- This piece closes the foot of a wooden back frame. The frame belongs to a table that hangs on a balcony railing, and its foot leans on the balusters.
- Measure from the middle of the upper face.
- Three posts, 18 wide and 25 mm deep, stand on it at 0 and ±291 mm. Their tenons are 12.8 mm along the rail, 11.8 mm front to back and 13 mm long, centred at 0 and ±289.5 mm. The outer posts end at ±300 mm.
- A swinging bracket passes 5 mm above the upper face.
- The balusters push forward with up to 245 N. In the worst case one baluster, at mid-length, takes it all.
- It stays outdoors all year and gets wet.
- 10,000 a year.

One baluster at mid-length makes this a beam between the outer posts, bent front to back. The moment is 245 x 582 / 4 = 36 Nm. A strip 25 mm deep and 18 mm high has about 1,700 mm³ left at the centre mortise, so it sees 21 MPa. Acacia bears that easily, and oiled it lasts outdoors.

The depth equals that of the posts, so the frame is flush front and back. The length of 600 mm ends flush with the outer posts.

The three mortises are routed 14 mm deep, with 1 mm of room under the tenons, and leave a 4 mm floor. The outer ones also keep 4 mm of wood to the rail's ends. Their corners have the cutter's 2.5 mm radius. The long edges are moulded to a 2 mm radius, while the sawn ends only get a 0.5 mm sanded bevel, which saves a routing pass.

The part in CadQuery (millimetres):

```python
"""Lower rail. The origin is the middle of the strip, 9 mm below the middle of its upper face."""

import cadquery as cq

STOCK = 18  # thickness of most strips
EDGE_R, SANDED = 2, 0.5  # eased edges; the bevel that sanding leaves on a sawn end
POST_TENON = (13, 13, 12)
GLUE_ROOM = 1
TENON_R = 2.5  # corners of tenon and mortise
HAUNCH = 1.5  # a corner tenon stands back from the end of its rail
TOP_L = 600
FRAME_T = 25
POST_X = (TOP_L - STOCK) / 2
LOWER_RAIL_MORTISES = [(s * (POST_X - HAUNCH), 0) for s in (-1, 0, 1)]


def strip(length, width, height):
    """A moulded strip with its grain along x."""
    return cq.Workplane("XY").box(length, width, height).edges("|X").fillet(EDGE_R)


def sawn_strip(length, width, height):
    """A strip whose ends are only sawn and sanded."""
    return strip(length, width, height).faces("<X or >X").edges().chamfer(SANDED)


def mortises(tenon, points, face):
    """The routed pockets of one face."""
    length, width, thickness = tenon
    return (
        face.pushPoints(points)
        .rect(width, thickness)
        .extrude(-length - GLUE_ROOM)
        .edges("|Z")
        .fillet(TENON_R)
    )


top = cq.Workplane("XY", origin=(0, 0, STOCK / 2))
rail = sawn_strip(TOP_L, FRAME_T, STOCK).cut(mortises(POST_TENON, LOWER_RAIL_MORTISES, top))

result = rail
```
